Design the closed lower end of an oil damper. Heights count up from the underside of its floor.

- Below: a steel neck, 19.5 mm across, is welded centrally to the floor.
- Body tube: 38 mm outside, 1.5 mm wall, with a 1 mm bevel at 45 degrees round its foot. The foot ends at 13.5 mm and is welded in oil-tight.
- Adjuster sleeve: 44.9 mm outside, standing around the tube at 15 mm. Its foot bears from 40.8 mm outward and has one notch, 8.5 mm wide and 3 mm high. The sleeve presses down with up to 3.1 kN and must not turn under a spanner.
- Base valve: four feet between 25 and 30 mm diameter, with undersides sloped at 20 degrees. Their outer edge sits at 4.2 mm, and the cap must centre them.

Total load through the floor is 4 kN, inside pressure 6 bar. It lives in snow and meltwater. Yearly need: 20,000.

One drawn cup can close the damper, centre the valve and carry the sleeve. At 20,000 a year the drawing tools pay. The sheet is 2.5 mm DC01, which is soft enough for this shallow draw and welds well; paint protects it after welding.

From the flat floor the wall rises as a 20 degree cone that matches the valve's feet, then runs straight at 39 mm outside. The top flares at 45 degrees to a 45 mm rim. The tube's bevel lands inside this flare, which gives the weld a narrow ring of contact.

The rim is faced at 15 mm, where it is 3 mm wide. The sleeve's load gives about 12 MPa there. Facing stops short of one lug, 8 mm wide and 2.5 mm high, which enters the sleeve's notch and takes the spanner's torque.

The tight side of each main bend has a 3.25 mm radius, 1.3 times the sheet. Five shallow bumps stand out around the lower corner.

The model, in CadQuery:

```python
"""Base cap."""

from math import radians, sqrt, tan
import cadquery as cq

EDGE = 0.5
CAP_T = 2.5
CAP_D = 39
CAP_H = 15
CAP_BEND = 3.25
CAP_FLOOR_D, CAP_SLOPE, CAP_RIM_D = 21, 20, 45
DIMPLES, DIMPLE_R, DIMPLE_AT, DIMPLE_Z, DIMPLE_BLEND = 5, 4.4, 15, 4.8, 1.25
LUG_W = 8
LUG_H = 2.5


def cap_form(inset, beyond=2 * LUG_H):
    """All that the outer skin (inset 0) or the inner skin (inset CAP_T) of the base cap encloses, up to "beyond" over its rim."""
    wall, top = CAP_D / 2 - inset, CAP_H + beyond
    floor = CAP_FLOOR_D / 2 + (CAP_T / 2 - inset) * tan(radians(CAP_SLOPE / 2))
    flare = CAP_RIM_D / 2 + EDGE + beyond - inset * sqrt(2)
    line = [(0, inset), (floor, inset), (wall, inset + (wall - floor) * tan(radians(CAP_SLOPE))), (wall, top - flare + wall), (flare, top)]
    bends = [CAP_BEND + CAP_T - inset, CAP_BEND + CAP_T - inset, CAP_BEND + inset]

    profile = cq.Sketch().polygon([*line, (0, top), line[0]])
    for (x, z), bend in zip(line[1:4], bends):
        corner = cq.selectors.NearestToPointSelector((x, z, 0))
        profile = profile.reset().vertices(corner).fillet(bend)
    profile.reset()
    form = cq.Workplane("XZ").placeSketch(profile).revolve(360, (0, 0, 0), (0, 1, 0))

    dimple = cq.Workplane("ZX", origin=(DIMPLE_AT, 0, DIMPLE_Z)).sphere(DIMPLE_R - inset)
    for i in range(DIMPLES):
        form = form.union(dimple.rotate((0, 0, 0), (0, 0, 1), (2 * i + 1) * 180 / DIMPLES))
    return form.faces("%SPHERE").edges().fillet(DIMPLE_BLEND + inset)


# the rim is faced for the threaded sleeve, but for the lug
facing = (
    cq.Workplane("XY", origin=(0, 0, CAP_H))
    .circle(CAP_RIM_D)
    .extrude(LUG_H)
    .cut(
        cq.Workplane("XY", origin=(0, 0, CAP_H))
        .box(CAP_RIM_D, LUG_W, LUG_H, centered=(False, True, False))
    )
)

result = (
    cap_form(0)
    .cut(cap_form(CAP_T))
    .intersect(cq.Workplane("XY").circle(CAP_RIM_D / 2).extrude(CAP_H + LUG_H))
    .cut(facing)
)
```
